This rail sets the length of an arm splint: it joins the wrist frame to the forearm shell and slides 26 mm between them.

Datum is the wrist frame's clamp knob, an M4 stud that comes from above through the frame's head and must find its thread in the rail. The head has a groove 12.25 mm wide. Behind it, the shell carries two M4 studs 20 mm apart on the centreline. The front one belongs to a second thumb knob with an 8 mm collar, which clamps the rail down; the rear one only guides. As the splint is adjusted, the front stud lies 32 to 58 mm behind the datum. Both ends of the travel must be positive stops.

On the shell the rail runs in a channel 12.4 mm wide, which ends 85.3 mm behind the datum at the shortest setting.

Hand straps take the finger forces. The rail carries the machine's weight, 7 N up to 180 mm ahead of the front stud. 500 a year, handled daily.

A flat bar with one slot does everything asked here, so it is cut by laser from 4 mm sheet; only the knob's thread is added, in a jig.

The width is 12 mm, to run in both the groove and the channel. One slot, 4.4 mm wide, serves both studs. Its end centres lie 32.2 and 77.8 mm behind the datum, so the front stud stops the rail at one end of the 26 mm and the rear stud at the other. The tail ends at 85 mm, just short of the channel's end, with 4 mm corner radii.

The weight gives 7 N × 180 mm = 1.3 N m at the clamp. Beside the slot 7.6 mm of width is left, so the stress is 1,260 / (7.6 × 4² / 6) = 62 MPa, low for 7075. The 4 mm also gives the M4 knob more than five turns of thread. Black anodising covers the aluminium.

The model, in CadQuery:

```python
"""Slotted rail. The datum, the wrist frame's clamp knob, is at y = 28; y runs to the rear, and z up from the rail's underside."""

import cadquery as cq

SLOTTED_RAIL, SLOTTED_RAIL_WIDTH, SLOTTED_RAIL_Y, RAIL_KNOB_Y, RAIL_STUDS_Y, RAIL_RANGE = 4, 12, (21, 113), 28, (64, 84), (-22, 4)
RAIL_SLOT = RAIL_STUDS_Y[0] - RAIL_RANGE[1] + 0.2, RAIL_STUDS_Y[1] - RAIL_RANGE[0] - 0.2

front, rear = SLOTTED_RAIL_Y

rail = (
    cq.Workplane("XY", origin=(0, front, 0))
    .box(SLOTTED_RAIL_WIDTH, rear - front, SLOTTED_RAIL, centered=(True, False, False))
    .edges("|Z").edges("<Y").fillet(1)
    .edges("|Z").edges(">Y").fillet(4)
    .faces(">Z").workplane(origin=(0, 0, 0))
    .pushPoints([(0, sum(RAIL_SLOT) / 2)])
    .slot2D(RAIL_SLOT[1] - RAIL_SLOT[0] + 4.4, 4.4, 90)
    .cutThruAll()
    .pushPoints([(0, RAIL_KNOB_Y)])
    .hole(4)
)

result = rail
```
